The last link of a robot arm, which bends 130° each way and carries the tool drive. Datum: where bend axis and tool axis cross; sizes in mm.

- It straddles the forearm's end: a drum 111 across and 88 long on the bend axis, with a neck behind. The neck is 66 across as far as 68 from the datum, widens to 84 at 97, and runs into a 108 collar from 121 on.
- Drive side, face 72 out: a cover with eight M5 on a 125 circle turns it. A reducer 107 across goes in through this side.
- Other side: bearing 55 by 72 by 9, from 49 to 58 out.
- Outside that bearing, three 48 gears run between 58 and 70 out, at 0, 45 and 90 along the tool axis. The middle one turns on a 12 stud, the last on a unit with a 34 spigot and a 55 flange, seated 44 out on four M4.
- A cover shuts the gears in, on a face 72 out, with eight M4: four on an 88 circle round the bend axis, four on a 69 circle round the last gear.
- A 6 pin through the drive cheek, 62.5 behind the datum, zeroes the bend. Two M8 plugs, above and below at 108, shut the nose's grease ways.
- Tool reducer: 70 spigot, 93 flange, seat at 128, eight M4 on an 82 circle.
- Peak 178 N m; up to 55 °C. 300 a year.

Held on one side only, the link would twist under the load, so it is a fork: driven at one cheek, carried by a bearing in the other. Such a shape, with a hollow nose, is a casting. I choose A356 in sand, with a core in the nose, because every kilogram here hangs at the arm's end.

The inner faces stand 47 mm out, 3 mm off the drum, and the bridge keeps 2.5 mm from its rim. From there the throat opens to both sides, to follow the neck at full bend.

The drive cheek has a 112 mm bore, wide enough for the reducer to enter. In the other cheek a 14 mm deep pocket takes the gears and leaves an 11 mm floor. The bearing's seat is bored 0.03 mm under size, since aluminium outgrows the ring; that stays tight over some 35 °C of warming.

A low crest on the gear side carries a witness mark.

CAD program (CadQuery, mm):

```python
"""Wrist body. The origin is the datum; the tool axis runs toward -x, and the bend axis is y, with the drive side at +y."""

import math
import cadquery as cq

DRAFT = 1.5
SLOPE = math.tan(math.radians(DRAFT))
LEAD = 0.5  # lead-in chamfer
DRILL_POINT, JIG_POINT = 140, 118  # of the mill's drills, and of those in a jig
PITCH = {3: 0.5, 4: 0.7, 5: 0.8, 6: 1, 8: 1.25, 10: 1.5, 12: 1.75, 20: 2.5}
TAP_DRILL = {3: 2.5, 4: 3.3, 5: 4.2, 6: 5, 8: 6.8, 10: 8.5, 12: 10.2}
WAYS = {"+X": (1, 0, 0), "-X": (-1, 0, 0), "+Y": (0, 1, 0), "-Y": (0, -1, 0), "+Z": (0, 0, 1), "-Z": (0, 0, -1)}


def facing(way, x=0, y=0, z=0):
    """A place whose z points that way."""
    return cq.Location(cq.Plane(origin=(x, y, z), xDir=(0, 1, 0) if "X" in way else (1, 0, 0), normal=WAYS[way]))


def shifted(place, x=0, y=0, z=0):
    return place * cq.Location(cq.Vector(x, y, z))


def polar(r, angle):
    return r * math.cos(math.radians(angle)), r * math.sin(math.radians(angle))


def ring(place, circle, count, start=0):
    return [shifted(place, *polar(circle / 2, start + 360 * k / count)) for k in range(count)]


def tap(mouth, size, depth):
    """A blind tapped hole."""
    return threaded_hole(mouth, size, depth + math.ceil(2 * PITCH[size]), depth)


def port(mouth, size, depth, thread=14):
    """A grease way with the thread of its plug."""
    return threaded_hole(mouth, size, depth, thread)


def reamed(mouth, d, depth):
    return turned([(0, 0), (d / 2, 0), (d / 2, -depth), (0, -depth)], mouth)


def jig_drilled(mouth, d, depth):
    tip = d / 2 / math.tan(math.radians(JIG_POINT / 2))
    return turned([(0, 0), (d / 2, 0), (d / 2, -depth), (0, -depth - tip)], mouth)


def tapped(size, length, grip, seats):
    """The threads that these screws go into."""
    depth = math.ceil(length - grip + 1.5 * PITCH[size])
    return [tap(seat, size, depth) for seat in seats]


def threaded_hole(mouth, size, depth, thread_depth):
    r = TAP_DRILL[size] / 2
    tip = r / math.tan(math.radians(DRILL_POINT / 2))
    return turned([(0, 0), (size / 2, 0), (size / 2, -thread_depth), (r, -thread_depth), (r, -depth), (0, -depth - tip)], mouth)


def turned(profile, place):
    """Revolves an outline of (radius, height) about the z of that place."""
    solid = cq.Workplane("XZ").polyline(profile).close().revolve(360, (0, 0, 0), (0, 1, 0)).val()
    return solid.moved(place)


def bore(place, d, depth, lead=LEAD):
    """A machined bore with its lead-in, sunk from that place."""
    profile = [(0, -depth), (d / 2, -depth), *([(d / 2, -lead)] if lead else []), (d / 2 + lead, 0), (0, 0)]
    return cq.Workplane(obj=turned(profile, place))


def section(x, y0, y1, z0, z1, n, mid, slope):
    """The outline across X at x: y0 to y1 wide at height mid, z0 to z1 high. n: 2 an ellipse, 3 full, 6 nearly square. Both halves lean in from mid by slope, the draft."""
    y, half, edges = (y0 + y1) / 2, (y1 - y0) / 2, []
    for high in (z1 - mid, z0 - mid):
        lean = min(slope * abs(high), 0.6 * half)
        turns = [k * math.pi / 400 for k in range(401)]
        rise = [abs(math.sin(t)) ** (2 / n) if 0 < k < 400 else 0 for k, t in enumerate(turns)]
        fine = [cq.Vector(x, y + (half - lean * r) * math.copysign(abs(math.cos(t)) ** (2 / n), math.cos(t)), mid + high * r) for t, r in zip(turns, rise)]
        run = [0]
        for a, b in zip(fine, fine[1:]):
            run.append(run[-1] + (b - a).Length)
        points = [fine[0]]
        for k in range(1, 12):
            s = run[-1] * k / 12
            i = sum(r <= s for r in run) - 1
            points.append(fine[i] + (fine[i + 1] - fine[i]) * ((s - run[i]) / (run[i + 1] - run[i])))
        points.append(fine[-1])
        ways = [cq.Vector(0, -lean, way * high).normalized() * (run[-1] / 12) for way in (1, -1)]
        edges.append(cq.Edge.makeSpline(points, tangents=ways, parameters=list(range(13)), scale=False))
    return cq.Wire.assembleEdges(edges)


def rounded(s, depth, how):
    """Rows that close the end s over depth: a "dome", or a barrel about "y"."""
    x, y0, y1, z0, z1, n, mid = s
    y, out = (y0 + y1) / 2, []
    for f in (0.12, 0.2, 0.3, 0.4, 0.5, 0.6, 0.7, 0.8, 0.87, 0.93, 0.97, 0.99, 1):
        fy, fz = {"dome": (f, f), "y": (1, f)}[how]
        out.append((x + depth * (1 - math.sqrt(1 - f * f)), y + (y0 - y) * fy, y + (y1 - y) * fy, mid + (z0 - mid) * fz, mid + (z1 - mid) * fz, n, mid))
    return out


def even(rows):
    """Rows at even steps, on curves that pass through the given ones and never overshoot them: a loft through uneven sections bulges."""
    steps = [math.hypot(b[0] - a[0], max(abs(v - u) for u, v in zip(a[1:5], b[1:5]))) for a, b in zip(rows, rows[1:])]
    rates = [[(v - u) / h for u, v in zip(a, b)] for a, b, h in zip(rows, rows[1:], steps)]
    slopes = [rates[0], *([2 * p * q / (p + q) if p * q > 0 else 0 for p, q in zip(a, b)] for a, b in zip(rates, rates[1:])), rates[-1]]
    out, count = [], min(max(round(sum(steps) / 15), 20), 40)
    for i in range(count):
        s, k = i * sum(steps) / (count - 1), 0
        while k < len(steps) - 1 and s > steps[k]:
            s, k = s - steps[k], k + 1
        t, h = s / steps[k], steps[k]
        out.append([(1 + 2 * t) * (1 - t) ** 2 * a + t * (1 - t) ** 2 * h * p + t * t * (3 - 2 * t) * b + t * t * (t - 1) * h * q for a, b, p, q in zip(rows[k], rows[k + 1], slopes[k], slopes[k + 1])])
    return out


def body(rows, start=None, end=None, draft=DRAFT):
    """A smooth solid along X through rows (x, y0, y1, z0, z1, n, mid).
    start, end: (depth, "dome" or "y") closes that end inside the first or last x, and the next row lies further in than depth; None cuts it square."""
    if start:
        rows = rounded(rows[0], start[0], start[1]) + rows[1:]
    if end:
        rows = rows[:-1] + rounded(rows[-1], -end[0], end[1])[::-1]
    rows = even(rows)
    near = [(rows[max(k - 1, 0)], rows[min(k + 1, len(rows) - 1)]) for k in range(len(rows))]
    steep = [min(math.hypot(1, max(abs(b[1] - a[1]), abs(b[2] - a[2])) / (b[0] - a[0])), 4) for a, b in near]
    wires = [section(*r, math.tan(math.radians(draft)) * s) for r, s in zip(rows, steep)]
    return cq.Workplane(obj=cq.Solid.makeLoft(wires))


# strain wave reducer size 20, 50:1, input shaft and cross roller bearing, 33 N m
J6_REDUCER = {"flange_d": 93, "flange": 8, "inner_d": 70, "inner": 10, "case_circle": 82}
BEARINGS = {"6811": (55, 72, 9)}
MODULE = 1.5
WRIST_PLUG = 8
J5_ZERO_PIN = 6

SHAFT_D = 12
DRUM_SIDE = 44
CHEEK_IN, CHEEK_OUT, CHEEK_BORE, NEAR_CHEEK_R, WRIST_TAPER = 47, 72, 112, 54, 9
NOSE_X, NOSE_SEAT_X, NOSE_ROOM_D, NOSE_ROOM_X = -140, -128, 38, -72
WRIST_ROWS = [(-146, -52, 52, -52, 52, 2, 0), (-126, -54, 54, -53, 53, 2.1, 0), (-100, -62, 65, -57, 57, 2.6, 0), (-70, -72, 82, -65, 65, 3.4, 0), (-40, -78, 92, -71, 71, 4.5, 0), (-12, -80, 95, -73, 73, 5, 0), (73, -80, 95, -73, 73, 5, 0)]
BRIDGE = [(-58, 0), (-58.5, 14), (-72, 30), (-94.5, 44), (-120, 57), (-150, 78)]  # follows the neck of the forearm's end at both ends of the bend
SIDE_GEAR_TEETH = 30
SIDE_CENTRES = MODULE * SIDE_GEAR_TEETH
SIDE_RADII, POCKET_RADII, POCKET_FLOOR = (50, 42), (38, 29.5), 58  # about the bend axis and about the last gear's axis
CARTRIDGE_D = 55
CARTRIDGE_PILOT = 34
CHEEK_FIT = 0.03
BEND_COVER_CIRCLE = 125
NOSE_PORT = (-108, 53)
CREST, CREST_FOOT = [(-98, -62, -44, 52), (-74, -67, -48, 60), (-45, -69, -50, 63), (-8, -70, -50, 66), (34, -70, -50, 66)], 28
MARK_D, CREST_MARK_AT, NOSE_MARK_AT = 4, (-8, -67, 58), (-134, 54, 220)  # the last: along, radius and angle
CARTRIDGE_PLACES = [facing("-Y"), facing("-Y", -2 * SIDE_CENTRES)]
IDLER_AXIS = facing("-Y", -SIDE_CENTRES)
J6_REDUCER_PLACE = facing("-X", NOSE_SEAT_X)
BEND_COVER_PLACE = facing("+Y", y=CHEEK_OUT)
SIDE_COVER_PLACE = facing("-Y", y=-CHEEK_OUT)
# screws: size, length, grip, seats; seats lie on the joint face, with z toward the head
BEND_COVER_SCREWS = (5, 20, 8.5, ring(BEND_COVER_PLACE, BEND_COVER_CIRCLE, 8, 22.5))
CARTRIDGE_SCREWS = (4, 16, 9.5, ring(shifted(CARTRIDGE_PLACES[1], z=DRUM_SIDE), 43, 4, 45))
SIDE_SCREW_AT = [*[polar(44, a) for a in (-100, -35, 35, 100)], *[(x - 2 * SIDE_CENTRES, z) for x, z in (polar(34.5, a) for a in (-150, -90, 90, 150))]]
SIDE_COVER_SCREWS = (4, 12, 5.5, [shifted(SIDE_COVER_PLACE, x, z) for x, z in SIDE_SCREW_AT])
NOSE_SCREWS = (4, 30, J6_REDUCER["flange"] + 14, ring(J6_REDUCER_PLACE, J6_REDUCER["case_circle"], 8, 22.5))
NOSE_PORTS = [facing(way, NOSE_PORT[0], 0, WAYS[way][2] * NOSE_PORT[1]) for way in ("-Z", "+Z")]
J5_ZERO = facing("+Y", BEND_COVER_CIRCLE / 2)
WRIST_HOLES = [
    *tapped(*BEND_COVER_SCREWS), *tapped(*SIDE_COVER_SCREWS), *tapped(*NOSE_SCREWS),
    reamed(shifted(IDLER_AXIS, z=POCKET_FLOOR), SHAFT_D, POCKET_FLOOR - CHEEK_IN + 1),
    reamed(shifted(J5_ZERO, z=CHEEK_OUT), J5_ZERO_PIN, CHEEK_OUT - CHEEK_IN + 1),
]
WRIST_MARKS = [facing("-Y", *CREST_MARK_AT), cq.Location(cq.Vector(0, 0, 0), cq.Vector(1, 0, 0), NOSE_MARK_AT[2]) * facing("+Y", *NOSE_MARK_AT[:2])]
WRIST_JIG_HOLES = [*tapped(*CARTRIDGE_SCREWS), *[jig_drilled(mouth, MARK_D, 3) for mouth in WRIST_MARKS], *[port(mouth, WRIST_PLUG, NOSE_PORT[1] - NOSE_ROOM_D / 2 + 1) for mouth in NOSE_PORTS]]


def side_outline(y, radii):
    """The outline round the first and the last gear's axes."""
    far, (big, small) = -2 * SIDE_CENTRES, radii
    angle = 90 + math.degrees(math.asin((big - small) / -far))
    (x0, y0), (x1, y1) = polar(big, angle), polar(small, angle)
    return (
        cq.Workplane("XZ", origin=(0, y, 0))
        .moveTo(x0, -y0)
        .threePointArc((big, 0), (x0, y0))
        .lineTo(far + x1, y1)
        .threePointArc((far - small, 0), (far + x1, -y1))
        .close()
    )


def waisted(width, slope, reach=160):
    """A slab along x between two faces that are width apart at z = 0 and lean out by slope."""
    wide = width / 2 + slope * 90
    return (
        cq.Workplane("YZ")
        .polyline([(width / 2, 0), (wide, 90), (-wide, 90), (-width / 2, 0), (-wide, -90), (wide, -90)])
        .close()
        .extrude(reach, both=True)
    )


def wrist_casting():
    """The forked wrist body as it leaves the sand, parted in the plane of its two axes, without its cores."""
    cheek_d = 2 * (NEAR_CHEEK_R + (2 * CHEEK_OUT + 10) * math.tan(math.radians(WRIST_TAPER)))
    cheeks = (
        cq.Workplane("XZ", origin=(0, CHEEK_OUT + 10, 0))
        .center(NOSE_X / 2, 0)
        .slot2D(-NOSE_X + cheek_d, cheek_d)
        .extrude(2 * CHEEK_OUT + 20, taper=WRIST_TAPER)
    )
    limits = cq.Workplane("XY", origin=(NOSE_X, 0, 0)).box(90 - NOSE_X, 2 * CHEEK_OUT, 170, centered=(False, True, True))
    fork = (
        cq.Workplane("XZ")
        .polyline([*[(x, -z) for x, z in BRIDGE], (100, -BRIDGE[-1][1]), (100, BRIDGE[-1][1]), *BRIDGE[:0:-1]])
        .close()
        .extrude(CHEEK_OUT, both=True)
        .intersect(waisted(2 * CHEEK_IN, SLOPE))
    )
    crest = body([(x, y0, y1, CREST_FOOT - 16, top, 2.6, CREST_FOOT) for x, y0, y1, top in CREST], start=(20, "dome"), end=(CREST[-1][0] + 4, "dome"), draft=3)
    return (
        body(WRIST_ROWS, end=(WRIST_ROWS[-1][0], "y"))
        .union(side_outline(-20, SIDE_RADII).extrude(CHEEK_OUT - 5))
        .intersect(cheeks)
        .intersect(limits)
        .cut(fork)
        .union(crest)
    )


_, outside, width = BEARINGS["6811"]
cross, side = (shifted(place, z=POCKET_FLOOR) for place in CARTRIDGE_PLACES)
result = (
    wrist_casting()
    .cut(bore(BEND_COVER_PLACE, CHEEK_BORE, CHEEK_OUT - CHEEK_IN + 1))
    .cut(side_outline(-CHEEK_OUT, POCKET_RADII).extrude(POCKET_FLOOR - CHEEK_OUT))
    .cut(bore(cross, outside - CHEEK_FIT, width))
    .cut(bore(cross, outside - 6, POCKET_FLOOR - CHEEK_IN + 1, 0))
    .cut(bore(side, CARTRIDGE_D + 1, POCKET_FLOOR - DRUM_SIDE, 0))
    .cut(bore(shifted(CARTRIDGE_PLACES[1], z=DRUM_SIDE), CARTRIDGE_PILOT, DRUM_SIDE - 1))
    .cut(bore(facing("-X", NOSE_X), J6_REDUCER["flange_d"] + 1, NOSE_SEAT_X - NOSE_X))
    .cut(bore(J6_REDUCER_PLACE, J6_REDUCER["inner_d"], J6_REDUCER["inner"] + 1))
    .cut(bore(J6_REDUCER_PLACE, NOSE_ROOM_D, NOSE_ROOM_X - NOSE_SEAT_X, 0))
    .cut(cq.Workplane().newObject(WRIST_HOLES))
    .cut(cq.Workplane().newObject(WRIST_JIG_HOLES))
)
```
